Design the shaft of a swivel drive, 1,500 a year. z runs rearward from the drive's mounting face.

In front it carries an arm: 10 g7, 23 mm long, key 3 x 3 x 18, M3 thread in the tip. The arm loads the tip with 75 N across and 30 N along. The front bearing (bore 15, inner shoulder 17.9 mm) lies from z = -2.6 to 2.4. The rear one (bore 10) lies from 55.5 to 61.5 and must slide off rearward by hand.

Two moulded vanes slide on from the rear, centred on z = 17 and 41, blades in line with the key. Each gives up to 4.2 N m and 700 N sideways. Between them is a wall with a 14.4 mm hole. O-rings 14 x 1.5 at z = 5.9 and 11 x 1.5 at z = 52.1 seal the shaft and also go on from the rear.

A lever with an 8 mm square hole, one corner in line with the key, clamps on from z = 64 to 73.3. A spanner must fit behind it. End before z = 95.

Everything but the arm and its key goes on from the rear, so the diameters step down that way: 15, 14, 13.8, 11, 10 and the square. Ramps of 15 degrees lead the O-rings and the rear bearing up to their seats.

I turn it from C45, mill it, grind the fits and nickel-plate it. The front journal is 15.002 mm for a press fit and the rear one 9.985 mm for a slip fit. An 18 mm collar rests against the front inner ring.

Four straight teeth, 6 mm wide on 13.8 mm, drive the vanes. Their grooves open up or down, so two clampings cut them together with the keyway and the square.

The square runs to z = 82, which leaves 8.7 mm for the spanner. At the full 8.4 N m it sees about 8,400/(0.208 x 8³) = 79 MPa of shear. The vanes' side loads bend the splines' 11.3 mm core: 700 x 17.1/142 = 84 MPa.

CAD program (build123d, mm):

```python
"""Shaft."""

from math import radians, sqrt, tan
from build123d import *

collar_h = 2.6
front_joint_z = 13.5
rear_joint_z = 37.5
edge_break = 0.3
root_r = 0.5  # blend at the foot of the shaft's collar
m3_d, m3_pitch = 3, 0.5
drill_angle = 140
chamber_w = 20
spigot_h = 3.5
front_chamber_z = front_joint_z + spigot_h
rear_chamber_z = rear_joint_z + spigot_h
front_floor_z = front_chamber_z - chamber_w / 2
rear_floor_z = rear_chamber_z + chamber_w / 2
front_bore = 15
front_w = 5
rear_bore = 10
rear_w = 6
journal_press = 0.002  # front journal over size: k6 once plated; with its seat it leaves a C3 bearing some play
journal_play = 0.015  # rear journal under size: g6 once plated, so that the rear housing slides on and off with its bearing
front_journal_d, rear_journal_d = front_bore + journal_press, rear_bore - journal_play
front_seat_z = front_w - collar_h
rear_seat_z = 55.5
rear_bearing_end_z = rear_seat_z + rear_w
output_d, output_play, output_len = 10, 0.02, 23  # g7 once plated
shaft_collar_d, shaft_collar_t = 18, 2.6
tip_chamfer = 0.5
undercut_d, undercut_w, undercut_ramp = 9.5, 2, 0.7
key_w = 3
key_depth = 1.8
keyway_w, keyway_len = 2.98, 18.1  # P9: the key is pressed in
centre_mouth_d, centre_bore_d, centre_bore_depth = 5.3, 3.2, 2.6  # DIN 332-D M3
centre_thread_depth, centre_drill_depth = 9, 12
rear_centre_d, rear_pilot_d, rear_pilot_depth = 3.35, 1.6, 3.4  # DIN 332-A
front_land_d, rear_land_d = 14, 11  # the O-rings run on these, and clear all that they pass on the way there
ramp_angle = 15  # lead-in of both lands and of the rear journal
spline_d, spline_w = 13.8, 6
spline_root_w = 2  # a groove's root is a flat at 45 degrees, this wide and this high
square_af, square_corner_d = 8, 9.8  # rear drive square, a corner in line with the key; the bearing slips over it
square_start_z, square_run_out = 63.8, 6  # its flats run out in cones of this radius
shaft_end_z = 82
end_gap = 0.2  # between a wall and a vane's hub
spline_end_gap = 0.5  # between the splines' end and the rear wall
ramp = 1 / tan(radians(ramp_angle)) / 2  # its length for each millimetre of diameter
shoulder_z = -collar_h - shaft_collar_t
tip_z = shoulder_z - output_len
key_z = shoulder_z - output_len / 2
seat_end_z = front_seat_z - edge_break
front_land_z = front_floor_z + end_gap
spline_start_z = front_land_z + (front_land_d - spline_d) * ramp
spline_end_z = rear_floor_z - spline_end_gap
rear_land_z = rear_seat_z - (rear_land_d - rear_journal_d) * ramp
corner_start_z = rear_bearing_end_z + (rear_journal_d - square_corner_d) * ramp
spline_foot = spline_w / 2 + spline_root_w  # from the axis, along a tooth, to where its flanks begin
square_toe = square_af / sqrt(2)  # from the axis to where two of the square's flats would meet


def drill_point(d):
    return d / 2 / tan(radians(drill_angle / 2))


def radial(angle, r, z, across=0):
    """A place on the outside whose own Z points away from the axis."""
    return Rot(0, 0, angle) * Pos(across, r, z) * Rot(-90, 0, 0)


def half_section(*points):
    """A sketch through (radius, z) points, to be revolved about Z."""
    with BuildSketch(Plane.XZ) as sketch:
        Polygon(*points, align=None)
    return sketch.sketch


def blend(r, z):
    """A ring that rounds the foot of a round of radius r against a face at z that looks toward -Z."""
    with BuildSketch(Plane.XZ) as sketch:
        with Locations((r, z)):
            Rectangle(root_r, root_r, align=(Align.MIN, Align.MAX))
        with Locations((r + root_r, z - root_r)):
            Circle(root_r, mode=Mode.SUBTRACT)
    with BuildPart() as ring:
        revolve(sketch.sketch, Axis.Z)
    return ring.part


def vee_groove(x, y, start_z, end_z, r):
    """A 90 degree vee along Z that opens toward +Y, its bottom at (x, y). It is 2 r wide, and runs out in a cone about start_z."""
    with BuildPart() as groove:
        with BuildSketch(Plane.XY.offset(start_z)) as half:
            Polygon((x, y), (x + r, y + r), (x + r, y + 2 * r), (x, y + 2 * r), align=None)
        revolve(half.sketch, Axis((x, y, start_z), (0, 1, 0)), 180)
        extrude(half.sketch, end_z - start_z)
        mirror(about=Plane.YZ.offset(x))
    return groove.part


def spline_groove():
    """The groove between the upper tooth and the one toward +X."""
    start, end = spline_start_z + spline_root_w, spline_end_z + spline_root_w
    with BuildPart() as groove:
        add(vee_groove(spline_foot, spline_w / 2, start, end, spline_root_w))
        with BuildSketch(Plane(radial(0, spline_w / 2, (start + end) / 2, spline_foot + spline_root_w))):
            SlotCenterToCenter(end - start, 2 * spline_root_w, rotation=90)
        extrude(amount=2 * spline_root_w)
    return groove.part


def four_times(cut):
    """A cut in the quarter +X +Y, mirrored into all four."""
    upper = [cut, cut.mirror(Plane.YZ)]
    return upper + [part.mirror(Plane.XZ) for part in upper]


r, corner_r = (output_d - output_play) / 2, square_corner_d / 2
centre_cone = (centre_mouth_d - centre_bore_d) / 2 * sqrt(3)
with BuildPart() as shaft:
    revolve(half_section(
        (0, tip_z), (r - tip_chamfer, tip_z), (r, tip_z + tip_chamfer), (r, shoulder_z - undercut_w),
        (undercut_d / 2, shoulder_z - undercut_w + undercut_ramp), (undercut_d / 2, shoulder_z),
        (shaft_collar_d / 2 - edge_break, shoulder_z), (shaft_collar_d / 2, shoulder_z + edge_break), (shaft_collar_d / 2, -collar_h),
        (front_journal_d / 2, -collar_h), (front_journal_d / 2, seat_end_z), (front_land_d / 2, seat_end_z + (front_bore - front_land_d) / 2),
        (front_land_d / 2, front_land_z), (spline_d / 2, spline_start_z),
        (spline_d / 2, spline_end_z - tip_chamfer), (spline_d / 2 - tip_chamfer, spline_end_z), (rear_land_d / 2, spline_end_z),
        (rear_land_d / 2, rear_land_z), (rear_journal_d / 2, rear_seat_z), (rear_journal_d / 2, rear_bearing_end_z), (corner_r, corner_start_z),
        (corner_r, shaft_end_z - tip_chamfer), (corner_r - tip_chamfer, shaft_end_z),
        (rear_centre_d / 2, shaft_end_z), (rear_pilot_d / 2, shaft_end_z - (rear_centre_d - rear_pilot_d) / 2 * sqrt(3)),
        (rear_pilot_d / 2, shaft_end_z - rear_pilot_depth), (0, shaft_end_z - rear_pilot_depth - drill_point(rear_pilot_d))), Axis.Z)
    add(blend(undercut_d / 2, shoulder_z))
    # Threaded centre hole
    core_r = (m3_d - m3_pitch) / 2
    revolve(half_section(*[(x, tip_z + depth) for x, depth in (
        (0, 0), (centre_mouth_d / 2, 0), (centre_bore_d / 2, centre_cone), (centre_bore_d / 2, centre_bore_depth),
        (m3_d / 2, centre_bore_depth), (m3_d / 2, centre_thread_depth), (core_r, centre_thread_depth), (core_r, centre_drill_depth),
        (0, centre_drill_depth + drill_point(2 * core_r)))]), Axis.Z, mode=Mode.SUBTRACT)
    # Keyway
    with BuildSketch(Plane(radial(0, output_d / 2 - key_depth, key_z))):
        SlotOverall(keyway_len, keyway_w, rotation=90)
    extrude(amount=key_w, mode=Mode.SUBTRACT)
    # Splines: a tooth lies in line with the keyway
    add(four_times(spline_groove()), mode=Mode.SUBTRACT)
    # Square for the lever and the rear drive
    add(four_times(vee_groove(square_toe, 0, square_start_z, shaft_end_z, square_run_out)), mode=Mode.SUBTRACT)

result = shaft.part
```
